Please design the switch handle of a one-pole circuit breaker. A finger moves it between OFF and ON with 15 N at most. Datum is its axis, at mid-width.

- **Bearing:** fixed steel pin, 2.0 mm, in an opening 10.8 wide. Round cheeks of 7.3 radius stand on both sides.
- **Stops:** edges 6.5 above and below the axis, 4.0 ahead of it, must stop it 42° each way.
- **Link:** a 1.6 mm wire end, 4.5 from the axis and 77.7° from the grip toward ON. It enters from the cover's side to 2.0 from the middle and pushes with up to 35 N.
- **Return spring:** a 5.3 mm coil round the axis on the other side, reaching to 3.2 from the middle. Its leg pushes 3.9 from the axis, opposite the grip.
- **Sealing wire:** 1.2 mm holes in the cheeks, 6.1 straight ahead of the axis, must be free at OFF.

The handle may reach 24 mm from the axis. We make 2,000,000 a year.

A drum on the pin carries the grip outside and takes link and spring inside. It is injection moulded in flame-retardant nylon, because the finger must be insulated from the mechanism.

- **Neck:** to meet the edges at 42°, its half thickness must be 6.5 cos 42° - 4.0 sin 42° = 2.15 mm, so it is 4.3 thick.
- **Grip:** it ends 15.3 mm from the axis, and the finger pushes at about its middle, 11.8 from the axis. Even with the link square to its arm, the finger needs 35 x 4.5 / 11.8 = 13.3 N, before the small return spring and friction. In truth it needs less, as the link reaches 35 N only near dead centre, where its lever is short. It is 13.8 wide and starts at 8.3, which clears the cheeks by 1 mm.
- **Drum:** 10.4 wide, hollowed from both sides to a 1.4 mm web and a 1.3 mm rim, so that it cools evenly. The spring lies partly in one hollow and pushes on a peg there.
- **Spoke:** 2.4 mm wide, it leads the link's push from its boss into the hub instead of through the thin web.
- **Groove:** cut in the drum's edge 42° from the grip, it meets the wire holes only at OFF.

The model, in FreeCAD:

```python
"""Handle."""

import FreeCAD as App
import Part
from FreeCAD import Vector
from math import atan2, cos, degrees, hypot, radians, sin, tan


def polar(radius, angle, about=(0, 0)):
    return about[0] + radius * cos(radians(angle)), about[1] + radius * sin(radians(angle))


def turned(point, angle, about=(0, 0)):
    return polar(hypot(*point), bearing((0, 0), point) + angle, about)


def bearing(a, b):
    return degrees(atan2(b[1] - a[1], b[0] - a[0]))


RIB = 1.2
DRAFT = 0.6
RUN = 0.1  # play a side in the moulded bearings
FRONT = 64.5
HUB = (60.5, -8.5)
DRUM_R = 6.1
DRUM_HALF = 5.2
DRUM_ROOM = 4.8
HUB_R = 2.1
GAP, SWING, SEAL_R = 6.5, 42, 6.1  # the stop edges lie GAP above and below the axis and stop the neck at SWING each way
NECK = GAP * cos(radians(SWING)) - (FRONT - HUB[0]) * sin(radians(SWING))
GRIP_FROM, GRIP_TO, GRIP_HALF = 8.3, 15.3, 6.9
PIVOT = (48.5, 6)
PIN_D = 2
CRANK, PAST_CENTRE, LINK_ARM, LINK_ANGLE = 4.5, 15, 8, -3  # 35 N in the link; at the grip it takes 8 N to switch on and 5 N to switch off
LINK_D = 1.6
LINK_END = 2
OVERTRAVEL = 10  # degrees that the link's far end turns on about PIVOT after the breaker's contacts touch
LINK_EYE = polar(LINK_ARM, LINK_ANGLE)
LINK_ON = turned(LINK_EYE, OVERTRAVEL, PIVOT)
CRANK_ANGLE = bearing(HUB, LINK_ON) + PAST_CENTRE - SWING  # from the grip
HANDLE_SPRING = (0.4, 2.45, 0.5, 5.5, 8.4, 3.6)
UP = Vector(0, 0, 1)


def inset(z0, z1, draft=DRAFT):
    """How far a drafted side leans in between z0 and z1."""
    return abs(z1 - z0) * tan(radians(draft))


def taper(z0, start, z1, end):
    """A solid with flat sides from the corners start at z0 to the corners end at z1."""
    wires = [Part.makePolygon([Vector(x, y, z) for x, y in points + points[:1]]) for z, points in ((z0, start), (z1, end))]
    return Part.makeLoft(wires, True, True)


def block(x0, y0, x1, y1, z0, z1):
    """A block that narrows by the draft from z0 to z1."""
    d = inset(z0, z1)
    return taper(
        z0, [(x0, y0), (x1, y0), (x1, y1), (x0, y1)],
        z1, [(x0 + d, y0 + d), (x1 - d, y0 + d), (x1 - d, y1 - d), (x0 + d, y1 - d)],
    )


def disc(centre, radius, z0, z1, draft=DRAFT, start=0, sweep=360):
    """A cone, or a sector of one, that narrows by the draft from z0 to z1."""
    end = radius - inset(z0, z1, draft)
    if z1 < z0:
        z0, z1, radius, end = z1, z0, end, radius
    base = Vector(centre[0], centre[1], z0)
    return Part.makeCone(radius, end, z1 - z0, base, UP, sweep).rotated(base, UP, start)


def oblong(centre, length, width, z0, z1):
    """A slot along x that narrows by the draft from z0 to z1."""
    x, y = centre
    r = width / 2
    x0, x1 = x - length / 2 + r, x + length / 2 - r
    e = r - inset(z0, z1)
    middle = taper(
        z0, [(x0, y - r), (x1, y - r), (x1, y + r), (x0, y + r)],
        z1, [(x0, y - e), (x1, y - e), (x1, y + e), (x0, y + e)],
    )
    ends = [disc((x0, y), r, z0, z1, start=90, sweep=180), disc((x1, y), r, z0, z1, start=270, sweep=180)]
    return middle.multiFuse(ends).removeSplitter()


def grip_sides(d, r0=0.6, r1=2):
    """The grip's outline, d further in, without the sectors that round its corners."""
    x0, x1 = GRIP_FROM + r0, GRIP_TO - r1
    y0, y1 = NECK - r0, NECK - r1
    return [
        (x0, d - NECK), (x1, d - NECK), (x1, -y1), (GRIP_TO - d, -y1),
        (GRIP_TO - d, y1), (x1, y1), (x1, NECK - d), (x0, NECK - d),
        (x0, y0), (GRIP_FROM + d, y0), (GRIP_FROM + d, -y0), (x0, -y0),
    ]


crank = polar(CRANK, CRANK_ANGLE)
peg = turned((-2.9, HANDLE_SPRING[1] + HANDLE_SPRING[0] / 2 + 0.7), SWING)
seal = polar(SEAL_R, SWING)

# the upper half
drum = disc((0, 0), DRUM_R, 0, DRUM_HALF).fuse(block(0, -NECK, GRIP_FROM + 1, NECK, 0, DRUM_HALF))
drum = drum.cut(disc(seal, 0.9, 0, DRUM_HALF, draft=-DRAFT))  # groove for a sealing wire

corners = [
    disc((x, y), radius, 0, GRIP_HALF, start=start, sweep=90)
    for x, y, radius, start in (
        (GRIP_FROM + 0.6, 0.6 - NECK, 0.6, 180),
        (GRIP_TO - 2, 2 - NECK, 2, 270),
        (GRIP_TO - 2, NECK - 2, 2, 0),
        (GRIP_FROM + 0.6, NECK - 0.6, 0.6, 90),
    )
]
grip = taper(0, grip_sides(0), GRIP_HALF, grip_sides(inset(0, GRIP_HALF)))
grip = grip.multiFuse(corners).removeSplitter()
grip = grip.makeFillet(0.5, [e for e in grip.Edges if e.CenterOfMass.z > GRIP_HALF - 0.01])

half = drum.fuse(grip).removeSplitter()
ribs = [disc((x, y * (NECK - 0.25)), 0.4, 0, GRIP_HALF - 1, draft=0.5) for x in (10.2, 12.6) for y in (1, -1)]  # grip ribs
half = half.multiFuse(ribs).removeSplitter()
half = half.cut(oblong((11.9, 0), 4.6, 2.1, GRIP_HALF, 0))
room = disc((0, 0), DRUM_ROOM, DRUM_HALF, 0.7).cut(disc(seal, 1.9, DRUM_HALF, 0.7, draft=-DRAFT))
half = half.cut(room).cut(block(5.9, -1, GRIP_FROM - 0.2, 1, DRUM_HALF, 0.7))  # coring
half = half.fuse(disc((0, 0), HUB_R, 0.6, DRUM_HALF)).removeSplitter()

handle = half.fuse(half.mirror(Vector(0, 0, 0), UP)).removeSplitter()
boss = disc(crank, 2, 0.6, DRUM_HALF).common(disc((0, 0), DRUM_R - 0.3, 0.6, DRUM_HALF))
handle = handle.fuse(boss).removeSplitter()
spoke = block(0, -RIB, CRANK, RIB, 0.6, DRUM_HALF)  # a spoke leads the link's push into the hub
handle = handle.fuse(spoke.rotated(Vector(0, 0, 0), UP, CRANK_ANGLE)).removeSplitter()
handle = handle.fuse(disc(peg, 0.7, -0.6, -DRUM_HALF)).removeSplitter()
handle = handle.cut(Part.makeCylinder(PIN_D / 2 + RUN, 2 * DRUM_HALF, Vector(0, 0, -DRUM_HALF)))
handle = handle.cut(Part.makeCylinder(LINK_D / 2 + RUN, DRUM_HALF - (LINK_END - 0.4), Vector(crank[0], crank[1], LINK_END - 0.4)))

result = handle.removeSplitter()
Part.show(result)
```
